In our robot a stainless tube joins two wheel shafts. At each end the tube, 16 mm outside and bored to 13, slips over a 12.97 mm spigot on the shaft. The spigot stands out 30 mm from the wheel's inner face, and the tube stops 1 mm short of that face. Tube and spigot are both drilled through at 5.5 mm, 10 mm from the wheel. The drive reverses all day with up to 2.6 N m, and any play there would hammer the holes open. Design what makes this joint tight, to be fitted with the tube already in place and taken off with hand tools. It also keeps the wheel from sliding inward along its shaft. It turns with the shaft, 50 mm above the glass, so stay within 40 mm of the axis. There are four such joints in a robot, and 300 robots a year.

A bolt through the holes would carry the torque, but with play. Friction has none, so I squeeze the tube onto its spigot. The collar is in two equal halves, because the tube is already in place when it goes on. That makes eight halves a robot, or 2,400 a year.

Each half is 20 mm long with a 16 mm bore and a 28 mm outside, and stands against the wheel. An M5 bolt goes through both halves, tube and spigot. At 4.5 kN and a friction of 0.15 the spigot holds 2 x 0.15 x 4,500 x 0.0065 = 8.8 N m, over three times what the wheel can ask. The halves stay 2 mm apart, so the force goes into the tube and not from one half to the other.

I turn a ring from 6061 tube, then mill the parting face, a flat for the bolt's head or nut 11 mm from the axis, and the 5.5 mm hole.

The model, in CadQuery:

```python
"""Shaft clamp. Half a collar. The cross bolt draws two of them onto the tube and squeezes it on the wheel shaft's spigot:
4.5 kN at a friction of 0.15 holds 8.8 N m without lash, and a wheel slips at 2.6.
The shaft's axis is z. The wheel's inner face is at z = -68, and the tube runs from it toward -z."""

import cadquery as cq

CLEAR = {3: 3.4, 4: 4.5, 5: 5.5, 6: 6.6, 8: 9, 10: 10.5}
WHEEL_W = 60
WHEEL_GAP = 8
WHEEL_IN = -WHEEL_GAP - WHEEL_W
CLAMP_D, CLAMP_L, CLAMP_FLATS, CLAMP_GAP = 28, 20, 22, 2
CROSS_Z = WHEEL_IN - CLAMP_L / 2
SHAFT_D = 16

EDGE = 0.5


def broken(outside, inside):
    """A ring's outline from its outside and its bore, both listed from the same end."""
    return outside + inside[::-1]


def round_edge(r, a, b, c=EDGE):
    """A cylinder of radius r from z = a down to b with both edges broken; a negative c breaks a bore's."""
    return [(r - c, a), (r, a - abs(c)), (r, b + abs(c)), (r - c, b)]


CLAMP_OUT = round_edge(CLAMP_D / 2, WHEEL_IN, WHEEL_IN - CLAMP_L, 2 * EDGE)
CLAMP_IN = round_edge(SHAFT_D / 2, WHEEL_IN, WHEEL_IN - CLAMP_L, -EDGE)

block = cq.Workplane("XY", origin=(CLAMP_GAP / 2, 0, CROSS_Z)).box(
    (CLAMP_FLATS - CLAMP_GAP) / 2, CLAMP_D + 1, CLAMP_L, centered=(False, True, True)
)
cross_hole = cq.Workplane("YZ", origin=(0, 0, CROSS_Z)).circle(CLEAR[5] / 2).extrude(CLAMP_D)

half = (
    cq.Workplane("XZ")
    .polyline(broken(CLAMP_OUT, CLAMP_IN))
    .close()
    .revolve(360, (0, 0, 0), (0, 1, 0))
    .intersect(block)
    .cut(cross_hole)
)

result = half
```
